In a small quadcopter the flight battery slides in from behind, under the circuit boards. This part carries the boards and guides and stops the battery. Sizes in mm from the centre of the base plate's top, nose at −y.

- Plate, 1.6 thick: 2.3 holes at (±8, ±8), 1.5 holes at (±3.6, −16.5). M1.4 thread-forming screws with 3.5 heads come up through the 2.3 holes and reach 3.4 above the plate.
- Battery: 11.6 × 6.3, at most 12 × 6.5, swelling to 7.15 high, 6.8 g. It stops at y = −14.5 against a 1 mm pad and may hit it at 1 m/s.
- Board: underside at z = 9.3, 1.2 thick, 1.5 holes at (±8, ±8), inner corners at (±5.7, ±10.3). Below it, chips and solder need 1.4 of room, and sockets hang 3.5 from x = ±6.5 outward, within y = ±6.05. M1.4 thread-forming screws reach 3.1 below it.
- Two 1.4 battery leads leave rearward under the board at x = ±2.4 and must not be tugged at their joints.
- 20,000 a year.

Posts, battery guide and end stop all sit within a few millimetres of each other, so one nylon (PA6) moulding does the lot.

Four posts, 3.4 mm across at most, stand 12.6 mm apart and guide the battery. A 0.6 mm roof at z = 7.3 clears a swollen cell by 0.15 mm and keeps it off the solder. Between the front and rear posts it is 11.6 mm wide, so the sockets hang beside it. Its rear end flares up 0.7 mm as a lead-in.

The end wall is 1 mm thick at the roof. The roof holds its top and two pegged columns tie its foot to the plate, so it isn't left to bend as a cantilever.

Pilot holes of 1.15 mm run through the posts for screws from both ends. Four 1.3 mm pegs stand in the board's inner corners and locate it. Two pairs of jaws, 1.3 mm apart, seat the leads, but squeeze them by only 0.1 mm. A lead that much under size slides freely, so the jaws alone don't keep a tug off the joints: each pair gets a drop of neutral-cure silicone adhesive once its lead is in. The drop runs the flare's 3 mm and wets the upper half of the lead, π × 1.4 / 2 × 3 = 6.6 mm². At about 1 MPa in shear it holds 6.6 N, some hundred times the battery's weight. It cures for a day before the leads are pulled, and is cut away if the board has to come out.

The mould parts under the roof, and posts and wall taper away from there, so no slides are needed.

The model, in FreeCAD:

```python
"""Stack bridge."""

import math

import FreeCAD as App
import Part
from FreeCAD import Vector

DRAFT = 1
CORE_DRAFT = 0.6
LEAD_IN = 0.3
PEG_PLAY = 0.1  # of a moulded peg or spigot in its hole
MOTOR_SCREW = (1.4, 4, 2.5, 0.8)  # the craft stands on these heads
M14_PILOT = 1.15
PLATE_Z = MOTOR_SCREW[3]
PLATE_T = 1.6
DECK = PLATE_Z + PLATE_T
PEG_HOLE = 1.5
STACK_PITCH = 16  # the standard 16 x 16 pattern of micro flight stacks
SPIGOT_H = 1  # of every spigot and peg that enters the plate
CELL = (11.6, 47, 6.3)
CELL_PLAY = 1  # over the cell: one of 6.5 that has swollen by a tenth still slides
STOP_Y = -15.5  # face of the bridge's end wall
STOP_T = 1
CELL_Z = DECK
POST_D = 3.4
POST_HOLE = 2.3  # in the plate, for the post's spigot
STOP_PEG = (3.6, 1.9)  # x and diameter of the two columns that peg the end wall into the plate
ROOF_Z = CELL_Z + CELL[2] + CELL_PLAY  # the bridge's roof keeps the cell off the boards' parts and pins
ROOF_T = 0.6
ROOF_R = 1
ROOF_FLARE = (3, 0.7)  # length and rise of the cell's lead-in
LEAD_CLIP = (0.8, 1.6, 1.6, 0.1)  # thickness, length, height of the jaws that seat each battery lead, and their squeeze; a drop of silicone adhesive holds it there
BOARD_PEG_D = 1.3  # four of them stand in the speed controller's corners
BOARD_W = 20.6
TONGUE_W = 11.4
TONGUE_REAR = 16.4
ESC_T = 1.2
PARTS_ROOM = 1.4  # under the speed controller, for its chips and the battery leads
ESC_Z = ROOF_Z + ROOF_T + PARTS_ROOM
ESC_TOP = ESC_Z + ESC_T
BATTERY_PADS = [(2.4, 14.1), (-2.4, 14.1)]  # plus, minus; the leads come from below
BATTERY_WIRE_D = 1.4  # 22 AWG


def slope(degrees):
    return math.tan(math.radians(degrees))


STACK_HOLES = [(x * STACK_PITCH / 2, y * STACK_PITCH / 2) for x in (1, -1) for y in (1, -1)]
STOP_PEGS = [(side * STOP_PEG[0], STOP_Y - STOP_T) for side in (1, -1)]


def block(width, depth, height, x, y, z):
    """A box centred on x and y that stands on z."""
    return Part.makeBox(width, depth, height, Vector(x - width / 2, y - depth / 2, z))


def spigot(hole):
    """Hangs from z = 0 into a hole of the plate, with a lead-in."""
    peg = Part.makeCylinder((hole - PEG_PLAY) / 2, SPIGOT_H, Vector(0, 0, -SPIGOT_H))
    return peg.makeChamfer(LEAD_IN / 2, [e for e in peg.Edges if e.CenterOfMass.z < -SPIGOT_H + 0.01])


def bridge_mouth(lift=0):
    """The wedge under the roof's flared rear end, or the same with its back lifted."""
    roof, (length, rise) = ROOF_Z - DECK, ROOF_FLARE
    points = [(TONGUE_REAR, roof), (TONGUE_REAR + length, roof), (TONGUE_REAR + length, roof + rise + lift)]
    if lift:
        points.append((TONGUE_REAR, roof + lift))
    outline = [Vector(-CELL[0] / 2, y, z) for y, z in points]
    return Part.Face(Part.makePolygon(outline + outline[:1])).extrude(Vector(CELL[0], 0, 0))


def rectangle(x, y, centre_y, z):
    """A wire with half sides x and y."""
    points = [Vector(i * x, centre_y + j * y, z) for i, j in ((-1, -1), (1, -1), (1, 1), (-1, 1), (-1, -1))]
    return Part.makePolygon(points)


def make_stack_bridge():
    """Four posts under the boards, a roof over the cell and a wall across its end; z = 0 is the plate's top."""
    roof, tall, bar, front = ROOF_Z - DECK, ESC_Z - DECK, POST_D - 2 * LEAD_IN, STOP_Y - STOP_T
    lean, corner, (jaw, length, height, squeeze) = roof * slope(CORE_DRAFT), (BOARD_PEG_D + PEG_PLAY) / 2, LEAD_CLIP
    corners = [(i * (TONGUE_W / 2 + corner), j * (BOARD_W / 2 + corner)) for i in (1, -1) for j in (1, -1)]
    post_spigot, wall_peg = spigot(POST_HOLE), spigot(PEG_HOLE)

    # roof
    parts = [bridge_mouth(ROOF_T)]
    for side in (1, -1):
        parts.append(block(STACK_PITCH, bar, ROOF_T, 0, side * STACK_PITCH / 2, roof))
        pad_y = side * (STACK_PITCH + 2 * BOARD_PEG_D + ROOF_R) / 2
        pad = block(STACK_PITCH - ROOF_R, bar + 2 * ROOF_R, ROOF_T, 0, pad_y, roof)
        parts.append(pad.makeFillet(ROOF_R, [e for e in pad.Edges if e.BoundBox.ZLength > ROOF_T / 2]))
    for x, y in STOP_PEGS:
        parts.append(Part.makeCylinder(STOP_PEG[1] / 2, ROOF_T, Vector(x, y, roof)))

    # jaws for the battery leads
    jaw_y = TONGUE_REAR + ROOF_FLARE[0] - length / 2 - LEAD_IN
    jaw_h = ROOF_T + ROOF_FLARE[1] + height
    for x, _ in BATTERY_PADS:
        for side in (1, -1):
            clip = block(jaw, length, jaw_h, x + side * (BATTERY_WIRE_D - squeeze + jaw) / 2, jaw_y, roof)
            edges = [e for e in clip.Edges if e.CenterOfMass.z > roof + jaw_h - 0.01 and e.BoundBox.YLength > length / 2]
            parts.append(clip.makeChamfer(LEAD_IN / 2, edges))
    bridge = block(CELL[0], TONGUE_REAR - front, ROOF_T, 0, (front + TONGUE_REAR) / 2, roof)
    bridge = bridge.multiFuse(parts).removeSplitter().cut(bridge_mouth())

    # end wall and its columns
    wall_y = front + STOP_T / 2
    parts = [Part.makeLoft([
        rectangle(CELL[0] / 2 - lean, STOP_T / 2 - lean, wall_y, 0),
        rectangle(CELL[0] / 2, STOP_T / 2, wall_y, roof),
    ], True, True)]
    for x, y in STOP_PEGS:
        parts.append(Part.makeCone(STOP_PEG[1] / 2 - lean, STOP_PEG[1] / 2, roof, Vector(x, y, 0)))
        parts.append(wall_peg.translated(Vector(x, y, 0)))

    # board pegs
    peg_h = ESC_TOP - ROOF_Z - ROOF_T
    for x, y in corners:
        parts.append(Part.makeCylinder(BOARD_PEG_D / 2, peg_h, Vector(x, y, roof)))
        parts.append(Part.makeCone(BOARD_PEG_D / 2, BOARD_PEG_D / 2 - LEAD_IN, ROOF_T, Vector(x, y, roof + peg_h)))

    # posts
    holes = []
    for x, y in STACK_HOLES:
        parts.append(post_spigot.translated(Vector(x, y, 0)))
        parts.append(Part.makeCone(POST_D / 2 - lean, POST_D / 2, roof, Vector(x, y, 0)))
        parts.append(Part.makeCone(POST_D / 2, POST_D / 2 - (tall - roof) * slope(DRAFT), tall - roof, Vector(x, y, roof)))
        holes.append(Part.makeCylinder(M14_PILOT / 2, tall + 3 * SPIGOT_H, Vector(x, y, -2 * SPIGOT_H)))
    bridge = bridge.multiFuse(parts).removeSplitter().cut(holes).removeSplitter()
    rims = [e for e in bridge.Edges if isinstance(e.Curve, Part.Circle) and abs(e.Curve.Radius - M14_PILOT / 2) < 0.01]
    return bridge.makeChamfer(LEAD_IN / 2, rims)


result = make_stack_bridge()
Part.show(result)
```
